A robot stand rests on a low welded plinth, and this member ties its two long sides together under the deck. It fits between two flat, vertical steel faces 660 mm apart. It rests on the floor, and the deck's underside lies 150 mm above that. Where the floor is hollow it may bridge the full 660 mm, with 1.2 kN down and a 420 N m couple at mid-length. The joined plinth is washed and then passes through a hot oven. We need 2,400 a year.

The floor and the deck fix the height at 150 mm, so I look for a stock section of that height. Box section 75 x 150 x 4 in S235 gives a wide seat for the deck and is sawn to 660 mm.

In the worst case the bending moment is 1,200 x 0.66 / 4 + 420 / 2 = 408 N m. The section modulus is about 65,000 mm³, so the stress is 6 MPa. Thinner wall would carry it too, but 4 mm is easy to weld to a thick deck.

Both ends are closed by the neighbouring faces. Two 6 mm holes in the underside, one 40 mm from each end, let heated air out. There they are also out of sight. One hole alone doesn't surely drain the rail: air has no sure way in behind the rinse water, which can hang in so small a hole, and what runs to the far end stays there. With two, the plinth must still be tilted after the rinse so that one end of the rail is low: the water then leaves by the low hole, and air comes in by the high one. At a tilt of 10° about 8 ml stays between the low hole and the end. It dries off in the oven, and its steam leaves by the same holes. The rail is coated with the finished weldment.

CAD program (build123d, mm):

```python
"""Cross rail, drawn on end: z runs along it, and its underside faces -Y."""

import math
from dataclasses import dataclass
from build123d import *

DECK = (810, 780, 10)
RAIL = (75, 150, 4)  # box section


def corners(points):
    """The plain corners of an outline; a third number on a point is its chamfer."""
    out = []
    for before, point, after in zip([points[-1], *points], points, [*points[1:], points[0]]):
        if len(point) == 2:
            out.append(point)
            continue
        for other in (before, after):
            share = point[2] / math.dist(point[:2], other[:2])
            out.append(tuple(p + (o - p) * share for p, o in zip(point[:2], other)))
    return [p for p, q in zip(out, [*out[1:], out[0]]) if math.dist(p, q) > 1e-6]


def half_section(points):
    """The sketch of a turned shape, from (radius, z) points."""
    return Face(Wire.make_polygon([(r, 0, z) for r, z in corners(points)]))


def slab(width, height, radius=0, at=(0, 0)):
    """The sketch of a rectangle, with round corners if it has a radius."""
    face = Face.make_rect(width, height)
    return Pos(*at) * (face.fillet_2d(radius, face.vertices()) if radius else face)


def pierced(outline, *openings):
    return outline.cut(*openings).faces()[0]


@dataclass(frozen=True)
class Holes:
    """A pattern of like holes."""
    name: str
    places: list
    d: float
    depth: float
    tap: float = 0
    thread: float = 0
    counterbore: tuple = ()  # diameter, depth
    countersink: float = 0
    reamed: bool = False
    flat: bool = False
    point: float = 140


def drill(patterns):
    """Cuts patterns of holes into the piece that is being built."""
    for h in patterns:
        r = h.d / 2
        mouth = [(r, 0)]
        if h.tap:
            mouth = [(r, -h.thread), (h.tap / 2, -h.thread), (h.tap / 2, 0)]
        if h.counterbore:
            mouth = [(r, -h.counterbore[1]), (h.counterbore[0] / 2, -h.counterbore[1]), (h.counterbore[0] / 2, 0)]
        if h.countersink:
            mouth = [(r, r - h.countersink / 2), (h.countersink / 2 + 0.2, 0)]
        point = 0 if h.flat else r / math.tan(math.radians(h.point / 2))
        section = half_section([(0, -h.depth - point), (r, -h.depth), *mouth[:-1], (mouth[-1][0], 0.2), (0, 0.2)])
        cutter = Solid.revolve(section, 360, Axis.Z)
        add([place * cutter for place in h.places], mode=Mode.SUBTRACT, clean=False)


def box_sketch(width, height, wall):
    return pierced(slab(width, height, 2 * wall), slab(width - 2 * wall, height - 2 * wall, wall))


CROSS_RAIL = DECK[0] - 2 * RAIL[0]


def cross_rail_holes():
    """With the rail tilted, the low one drains it and the high one lets air in."""
    return [Holes("vents", [Pos(0, -RAIL[1] / 2, z) * Rot(90, 0, 0) for z in (40, CROSS_RAIL - 40)], 6, RAIL[2] + 1)]


sketch = box_sketch(*RAIL)
thickness = CROSS_RAIL
patterns = cross_rail_holes()

with BuildPart() as piece:
    extrude(sketch, thickness, dir=(0, 0, 1))
    drill(patterns)

result = piece.part
```
